- The end of the thumb on a wooden display hand, set by hand and held by friction.
- It should read as an adult's thumb, 35 to 45 mm from hinge to end, with a sloping pad on the side it bends toward.
- Datum: the hinge axis, across the thumb.
- The segment before it has a socket of 8.3 mm radius about the hinge, and a channel of 9.5 mm radius into which this piece folds by 90 degrees.
- In the socket stands a wooden tongue 3 mm thick, with a 4 mm end radius and a 2.1 mm hole on the axis.
- Load: steadies an object of 0.5 kg, so 5 N at most.
- Visitors touch it, so no sharp end.
- Dry room; five a year.

The channel and socket set the thickness: a body of 9.2 mm radius and a ball of 8 mm, each 0.3 mm clear. The piece is turned from beech, with the ball at one end and a round nose of 8.6 mm radius at the other, 39 mm from the hinge. From half its length the body tapers slightly to meet the nose.

One flat cut makes the pad. It starts 14 mm from the end and slopes at 40 degrees toward the back, which turns a plain round peg into a thumb.

For the hinge, a 3 mm slot runs through the ball and ends 4.5 mm past the axis, just beyond the tongue's round end. A 2 mm wood screw crosses it, with clearance in the near cheek and a 1.5 mm pilot in the far one. Tightening it sets the friction. A 20 degree bevel beside the ball keeps the body's edge clear when the thumb is folded.

The part in FreeCAD (millimetres):

```python
"""Thumb tip."""

import FreeCAD as App
import Part
from FreeCAD import Vector
from math import cos, radians, sin

BALL_UNDER = 1.2
BEVEL = 20
TONGUE_T = 3
SLOT_END, SCREW_TOP, SCREW_PILOT = 4.5, 5.8, (1.5, 16.3)
NAIL_L, NAIL_SLOPE = 14, 40

length = 39
r = 9.2
end_r = r - 0.6
ball = r - BALL_UNDER

Y = Vector(0, 1, 0)
Z = Vector(0, 0, 1)


def polar(r, angle):
    return r * cos(radians(angle)), r * sin(radians(angle))


def phalanx_bores():
    """Pilot, clearance and countersink of the hinge screw."""
    return [
        Part.makeCylinder(4 / 2, r + 1 - SCREW_TOP, Vector(0, r + 1, 0), -Y),
        Part.makeCone(4 / 2, 0.5, 4 / 2 - 0.5, Vector(0, SCREW_TOP, 0), -Y),
        Part.makeCylinder(2.1 / 2, r, Vector(0, r, 0), -Y),
        Part.makeCylinder(SCREW_PILOT[0] / 2, SCREW_PILOT[1], Vector(0, r, 0), -Y),
    ]


def phalanx_outline():
    """Half the turned section: the body and its rounded end."""
    x, z = polar(end_r, 45)
    shoulder = Vector(end_r, 0, length - end_r)
    top = Vector(0, 0, length)
    sides = Part.makePolygon([top, Vector(0, 0, 0), Vector(r, 0, 0), Vector(r, 0, length / 2), shoulder])
    end = Part.Arc(shoulder, Vector(x, 0, length - end_r + z), top).toShape()
    return Part.Face(Part.Wire(sides.Edges + [end]))


def bevel_wedge():
    """What the palm side loses beside the ball."""
    x, z = polar(2 * r, BEVEL)
    y = -(r + 1)
    corners = [Vector(0, y, 0), Vector(2 * r, y, 0), Vector(x, y, z), Vector(0, y, 0)]
    return Part.Face(Part.makePolygon(corners)).extrude(Vector(0, 2 * (r + 1), 0))


def make_thumb_tip():
    segment = phalanx_outline().revolve(Vector(0, 0, 0), Z, 360)
    segment = segment.cut(bevel_wedge()).fuse(Part.makeSphere(ball))

    slot = Part.makeBox(2 * r, TONGUE_T, r + SLOT_END, Vector(-r, -TONGUE_T / 2, -r))
    segment = segment.cut(slot)

    # the thumb's pad slopes up to its nail
    pad = Part.makeBox(r * 2, r * 3, length * 2, Vector(0, -r * 1.5, -length))
    pad.rotate(Vector(0, 0, 0), Y, -NAIL_SLOPE)
    pad.translate(Vector(r, 0, length - NAIL_L))
    segment = segment.cut(pad)

    for bore in phalanx_bores():
        segment = segment.cut(bore)
    return segment.removeSplitter()


result = make_thumb_tip()
Part.show(result)
```
